- A toy aircraft holds its height by air pressure. This part keeps propeller gusts and light off the pressure sensor, yet lets slow changes through.
- The sensor stands 1 mm high on a flat circuit board, within a 3 mm square; take its centre on the board as the datum.
- The board's edge is 3 mm or more from that centre, and a thin cover lies at least 5 mm above the board.
- It must stay on in crashes and weigh next to nothing.
- Dry indoor use; 200,000 pieces a year.

Open-cell polyurethane foam slows gusts but still lets the pressure even out; closed cells would seal the sensor. It has no backing film, for the same reason.

The pad is 5 mm square, which leaves a 1 mm border round the sensor's 3 mm square. Glue goes only at the corners, so air can enter along the sides. The corners are rounded to 0.8 mm.

At 3 mm thick, the foam is dented by a third where the 1 mm sensor presses into it, and 2 mm remains above the port. Its top stays at least 2 mm below the cover, so the cover never squeezes it. A flat outline in one thickness suits a steel-rule die, which cuts many pads from a sheet at each stroke.

The model, in FreeCAD:

```python
"""Barometer foam."""

import FreeCAD as App
import Part
from FreeCAD import Vector

FOAM_SIZE = 5
FOAM_T = 3
FOAM_CORNER = 0.8

foam = Part.makeBox(FOAM_SIZE, FOAM_SIZE, FOAM_T, Vector(-FOAM_SIZE / 2, -FOAM_SIZE / 2, 0))
corners = [e for e in foam.Edges if e.BoundBox.ZLength > FOAM_T / 2]
foam = foam.makeFillet(FOAM_CORNER, corners)

result = foam
Part.show(result)
```
